This part masks two LEDs so that a toy robot's dark face shows two upright eyes and no stray light.

- Distances run forward from the head's seam plane, in mm; heights are from ear level.
- It fits the back of the face window, a tray whose hollow is 17.8 × 24.6 with corners R2.8, centred at height 0.4 and narrowing 1° a side. The tray's rear rim is at 14.8 and measures 20.2 × 27, besides two lips 16.2 wide that stand out 1 at its top and bottom. Its hollow is 21 deep from the datum at the crown.
- Behind it the circuit board's front face, with the LEDs, is at 11.5. Both LEDs flash together.
- Eyes: 8 apart between centres, at height 4.5.
- No load beyond falls with the toy.
- 200,000 a year.

Black ABS blocks the light and cements well to the window, and a part with this shape at this volume is moulded.

It is a shallow box with a 1.1 mm wall, open toward the board. A plate of the window's own outline, less the lips, lies against its rear rim and closes the joint to stray light. The body enters the hollow with 0.1 mm all round and narrows 2° a side against the window's 1°, so it can't jam.

The face stands at 17.4, which leaves 4.8 mm between its inner side and the board for the light to spread. Since both LEDs flash together, one hollow serves both and needs no wall between them.

The eyes are slots 4.4 wide and 7.5 high, with 3.6 mm of face left between them. The body's front edges are chamfered 0.3 mm, so it finds its way into the window.

The model, in CadQuery:

```python
"""Light baffle. Masks the LEDs to two eyes"""

import cadquery as cq

DRAFT = 1
GAP = 0.1
LEAD_IN = 0.3
WINDOW_W = 20.2
WINDOW_H = 27
WINDOW_R = 4
WINDOW_Z = 0.4
WINDOW_SEAT, WINDOW_WALL, WINDOW_FLANGE = 15.8, 1.2, 1
EYE_X, EYE_Z, EYE_W, EYE_H = 4, 4.5, 4.4, 7.5
BAFFLE_FACE, BAFFLE_WALL = 17.4, 1.1


def window_outline(start, grow=0.0):
    outline = (
        cq.Sketch()
        .rect(WINDOW_W + 2 * grow, WINDOW_H + 2 * grow)
        .vertices()
        .fillet(WINDOW_R + grow)
    )
    return cq.Workplane("XZ", origin=(0, -start, WINDOW_Z)).placeSketch(outline)


seat = WINDOW_SEAT - WINDOW_FLANGE

flange = window_outline(seat - BAFFLE_WALL).extrude(BAFFLE_WALL)
boss = window_outline(seat, -WINDOW_WALL - GAP).extrude(BAFFLE_FACE - seat, taper=2 * DRAFT)
cavity = window_outline(seat - BAFFLE_WALL, -WINDOW_WALL - GAP - BAFFLE_WALL).extrude(
    BAFFLE_FACE - seat, taper=2 * DRAFT
)
eyes = (
    cq.Workplane("XZ", origin=(0, -seat, 0))
    .pushPoints([(EYE_X, EYE_Z), (-EYE_X, EYE_Z)])
    .slot2D(EYE_H, EYE_W, 90)
    .extrude(BAFFLE_FACE)
)

result = (
    flange.union(boss)
    .faces("<Y")
    .edges()
    .chamfer(LEAD_IN)
    .cut(cavity)
    .cut(eyes)
)
```
